- The last turning piece of a robot's wrist: grippers bolt to its face.
- Face to ISO 9409-1-40-4-M6: four M6 on a 40 mm circle, 50 h8 spigot, 25 H7 bore, 6 H7 dowel hole.
- All positions run back from that face, in mm.
- The wrist body's end lies at 14; its shaft seal, 30 x 50 x 7, is at 14–21.
- Ball bearings 25 x 47 x 12 at 22–34 and 44.5–56.5; a 0.5 mm shim between the rear one and the gear sets their preload.
- Drive gear: 20 mm bore with a 6 mm keyway, from 57 to 69.5, held by an end screw and washer.
- Load: 20 kg, centred 100 mm in front of the face. Drive torque 34 N m at peak, 500°/s, ±400°.
- Its zero position must be visible from outside.
- Dust, water and tool changes; 1,500 a year.

One turned piece carries the tool, both bearings and the gear, so the tool face needs no joint of its own. At the front bearing's shoulder the load bends the 25 mm shaft with 196 N x 0.122 m = 24 N m, or 16 MPa.

The head is a 58 mm disc, 6 mm thick, with the 49.98 mm spigot 6 mm high in front of it. The M6 threads go through both, which gives 12 mm. Tool screws mustn't stand out behind, as the wrist body is 2 mm away. The dowel hole is blind.

Behind the head come the 30 mm seal track, the 25.01 mm bearing seats and a 20.03 mm seat for the gear. A 6 mm key takes 34 / 0.010 = 3.4 kN. The shaft ends 0.3 mm inside the gear, so that the M8 end screw clamps the gear.

The seal track starts at the front bearing, and the seal has to come on over that edge. With only a 0.5 mm chamfer at 45° the edge would be 29 mm across, and could cut or fold the lip. So this chamfer is 2 mm long and 0.8 mm deep, about 22°: it starts at 28.4 mm diameter and ends 20 mm behind the face, short of the lip. The bearing keeps a shoulder 1.7 mm high.

42CrMo4 lets the seal track be induction-hardened. Seats are ground, a notch in the rim marks zero, and the piece is blackened.

The part in CadQuery (millimetres):

```python
"""Tool flange. Its axis is z, toward the tool. The tool face lies at z = 85, so what the brief puts at 14 lies at z = 71."""

import math
import cadquery as cq

FLANGE = 85
LEAD = 0.5  # lead-in chamfer
PRESS = 0.03  # a pressed shaft is so much over its hole
SNUG = 0.01  # a ball bearing's seat is so much tight, on the shaft and in the housing
PRELOAD_SHIM = 0.5
PITCH = {3: 0.5, 4: 0.7, 5: 0.8, 6: 1, 8: 1.25, 10: 1.5, 12: 1.75, 16: 2, 20: 2.5}
KEY_DEPTH = {3: (1.8, 1.4), 4: (2.5, 1.8), 5: (3, 2.3), 6: (3.5, 2.8), 8: (4, 3.3)}  # DIN 6885: in the shaft, in the hub
DRILL_TIP = math.tan(math.radians(20))


def turned(section, origin=(0, 0, 0)):
    """The section (radius, height) revolved about the z axis through the origin."""
    return cq.Workplane("XZ", origin=origin).polyline(section).close().revolve(360, (0, 0), (0, 1))


FLANGE_BEARING, FLANGE_SEAL = (25, 47, 12), (30, 50, 7)  # 6005
FLANGE_SHOULDER = 28
FLANGE_BEARINGS_X = (FLANGE_SHOULDER + PRELOAD_SHIM, 51)
WHEEL_BORE, WHEEL_KEY, WHEEL_FRONT = 20, 6, 15.5
END_GAP = 0.3  # a shaft ends so far inside its hub, so that the end screw clamps the hub
FLANGE_END, FLANGE_TRACK = WHEEL_FRONT + END_GAP, (FLANGE_BEARINGS_X[1] + FLANGE_BEARING[2], 73)

# turned piece, with a chamfer on every free edge
wheel_r = (WHEEL_BORE + PRESS) / 2
bearing_r = (FLANGE_BEARING[0] + SNUG) / 2
seal_r = FLANGE_SEAL[0] / 2
rim_r, spigot_r, recess_r = 58 / 2, 49.98 / 2, 25 / 2
rim_top = FLANGE - 6

piece = turned([
    (0, FLANGE_END),
    (wheel_r - LEAD, FLANGE_END), (wheel_r, FLANGE_END + LEAD),
    (wheel_r, FLANGE_SHOULDER),
    (bearing_r - LEAD, FLANGE_SHOULDER), (bearing_r, FLANGE_SHOULDER + LEAD),
    (bearing_r, FLANGE_TRACK[0]),
    (seal_r - 0.8, FLANGE_TRACK[0]), (seal_r, FLANGE_TRACK[0] + 2),  # 22 degrees, so that the lip rides up it
    (seal_r, FLANGE_TRACK[1]),
    (rim_r - LEAD, FLANGE_TRACK[1]), (rim_r, FLANGE_TRACK[1] + LEAD),
    (rim_r, rim_top - LEAD), (rim_r - LEAD, rim_top),
    (spigot_r, rim_top),
    (spigot_r, FLANGE - LEAD), (spigot_r - LEAD, FLANGE),
    (recess_r + LEAD, FLANGE), (recess_r, FLANGE - LEAD),
    (recess_r, rim_top),
    (0, rim_top),
])

# tool threads, M6 through the rim
piece = piece.cut(
    cq.Workplane("XY", origin=(0, 0, FLANGE)).polarArray(40 / 2, 45, 360, 4).circle(6 / 2).extrude(-14)
)

# dowel hole, reamed
dowel_r, dowel_depth = 6 / 2, 8
drill_r = dowel_r - 0.15
piece = piece.cut(turned([
    (0, -dowel_depth - 1 - drill_r * DRILL_TIP),
    (drill_r, -dowel_depth - 1),
    (drill_r, -dowel_depth),
    (dowel_r, -dowel_depth),
    (dowel_r, -LEAD),
    (dowel_r + LEAD, 0),
    (0, 0),
], origin=(20, 0, FLANGE)))

# end thread
end_thread, end_depth = 8, 18
core_r = round(end_thread - PITCH[end_thread] + 0.01, 1) / 2
drilled = end_depth + 2 * PITCH[end_thread]
piece = piece.cut(turned([
    (0, 0),
    (end_thread / 2, 0),
    (end_thread / 2, end_depth),
    (core_r, end_depth),
    (core_r, drilled),
    (0, drilled + core_r * DRILL_TIP),
], origin=(0, 0, FLANGE_END)))

# key seat, open at the end of the shaft: the whole length of a square-ended key bears
key_width = WHEEL_KEY - 0.02  # P9: the key is pressed in
key_length = 12 + WHEEL_KEY + 0.1
piece = piece.cut(
    cq.Workplane("YZ", origin=(WHEEL_BORE / 2 - KEY_DEPTH[WHEEL_KEY][0], 0, FLANGE_END + 6.1))
    .rect(key_width, key_length)
    .extrude(WHEEL_KEY + 0.2)
    .edges("|X")
    .fillet(key_width / 2 - 0.001)
)

# axis 6 mark: one of the two notches that stand in line at an axis's zero, where its turn count is set
piece = piece.cut(cq.Workplane("YZ", origin=(27.5, 0, FLANGE - 9)).rect(4, 12).extrude(8))

result = piece
```
